Behind the nose of a cleaning robot sit infrared laser sensors that look out through this pane, which should hide them from view. It lies in a recess 1.4 mm deep in a bumper of 175 mm radius that leans in by 0.7°. Seen from the front, with x from the middle and z above the floor, half the recess has its corners at (96, 23), (108, 48), (118, 55.5), (132, 60.5), (132, 66.2) and (60, 64.5) mm, rounded in that order to radii of 14, 22, 25, 2.4, 2.4 and 200 mm; the other half mirrors it. Openings behind it leave a land about 4 mm wide along its top and bottom. Lenses 8 mm across look out at x = 0 and ±56, z = 43. The 4.2 kg robot bumps furniture at 0.3 m/s. Build rate: 60,000 a year.

The pane must pass infrared, look black and survive knocks of 0.5 × 4.2 × 0.3² = 0.19 J. Polycarbonate tinted to pass infrared does all three, and injection moulding gives the curve and a polished face in one step.

It is 1.4 mm thick but for two raised frames, so it fills the recess and lies flush with the bumper. The outline is 0.15 mm smaller all round, which lets it drop in, and it is bonded on the 4 mm lands, clear of the lenses.

The mould draws straight forward and its parting line follows the curve. A fan gate on the lower edge fills the wide, thin pane evenly and leaves its mark at the bottom. The frames, 1.6 mm wide and 0.6 mm proud, run round the areas in front of the outer lenses; at the lenses' height they stay well clear of the view.

CAD program (build123d, mm):

```python
"""Front window."""

import math
from build123d import *

DRAFT = 0.7
RADIUS = 175
BUMPER_Z = 14.3
PANE = 1.4
WINDOW = [(96, 23, 14), (108, 48, 22), (118, 55.5, 25), (132, 60.5, 2.4), (132, 66.2, 2.4), (60, 64.5, 200)]
APERTURE = [(81, 55, 6), (49, 55, 9), (35, 27, 2), (71, 28, 6)]


def tan(degrees):
    return math.tan(math.radians(degrees))


def outline(points):
    """A closed sketch through (x, y) corners; a third number rounds that corner."""
    if sum(a[0] * b[1] - a[1] * b[0] for a, b in zip(points, points[1:] + points[:1])) < 0:
        points = points[::-1]
    ends = []
    for k, p in enumerate(points):
        here, r = Vector(*p[:2]), p[2] if len(p) > 2 else 0
        a, b = ((Vector(*q[:2]) - here).normalized() for q in (points[k - 1], points[(k + 1) % len(points)]))
        half = math.radians(a.get_angle(b)) / 2
        reach = r / math.tan(half) if r else 0
        ends.append((here + a * reach, here + (a + b).normalized() * (r / math.sin(half) - r) if r else None, here + b * reach))
    edges = []
    for (start, middle, end), following in zip(ends, ends[1:] + ends[:1]):
        if middle is not None:
            edges.append(Edge.make_three_point_arc(start, middle, end))
        if (following[0] - end).length > 1e-6:
            edges.append(Edge.make_line(end, following[0]))
    return upright(Face(Wire(edges)))


def upright(sketch):
    return sketch if sketch.normal_at().Z > 0 else -sketch


def placed(sketch, level, axis="z"):
    """A sketch of (x, y), (x, z) or (y, z), stood at that level of the third axis."""
    return {"z": Plane.XY.offset(level), "y": Plane.XZ.offset(-level), "x": Plane.YZ.offset(level)}[axis] * sketch


def pad(sketches, start, end, draft=DRAFT, axis="z", mode=Mode.ADD):
    """Extrudes sketches from start to end; they narrow by the draft on the way."""
    sketches = sketches if isinstance(sketches, list) else [sketches]
    forward = (end > start) != (axis == "y")
    faces = [placed(s if forward else -s, start, axis) for s in sketches]
    return extrude(faces, abs(end - start), taper=draft, mode=mode)


def pocket(sketches, start, end, draft=DRAFT, axis="z"):
    pad(sketches, start, end, draft, axis, Mode.SUBTRACT)


def turn(profile, at=(0, 0), mode=Mode.ADD, arc=360, start=0):
    """Revolves an (r, z) profile about the upright axis through at."""
    section = Pos(at[0], at[1], 0) * Rot(0, 0, start) * (Plane.XZ * outline(profile))
    return revolve(section, Axis((at[0], at[1], 0), (0, 0, 1)), arc, mode=mode)


def turned(profile, at=(0, 0)):
    with BuildPart() as body:
        turn(profile, at)
    return body.part


SIDES = (1, -1)  # left, right


def skin_r(z, inset=0.0):
    return RADIUS - inset - (z - BUMPER_Z) * tan(DRAFT)


def drum(inset, low=0.0, high=80.0):
    return turned([(0, low), (skin_r(low, inset), low), (skin_r(high, inset), high), (0, high)])


def mirrored(half):
    return half + [(-p[0], *p[1:]) for p in half[::-1]]


def window_outline(inset=0.0):
    return upright(Face(outline(mirrored(WINDOW)).outer_wire().offset_2d(-inset))) if inset else outline(mirrored(WINDOW))


with BuildPart() as frames:
    for s in SIDES:
        frame = outline([(s * x, z, r) for x, z, r in APERTURE])
        pad(frame, -180, -100, 0, "y")
        pocket(upright(Face(frame.outer_wire().offset_2d(-1.6))), -180, -100, 0, "y")
    add(drum(-0.6), mode=Mode.INTERSECT)
with BuildPart() as window:
    pad(window_outline(0.15), -180, -100, 0, "y")
    add(drum(0), mode=Mode.INTERSECT)
    add(frames.part)
    add(drum(PANE), mode=Mode.SUBTRACT)

result = window.part
```
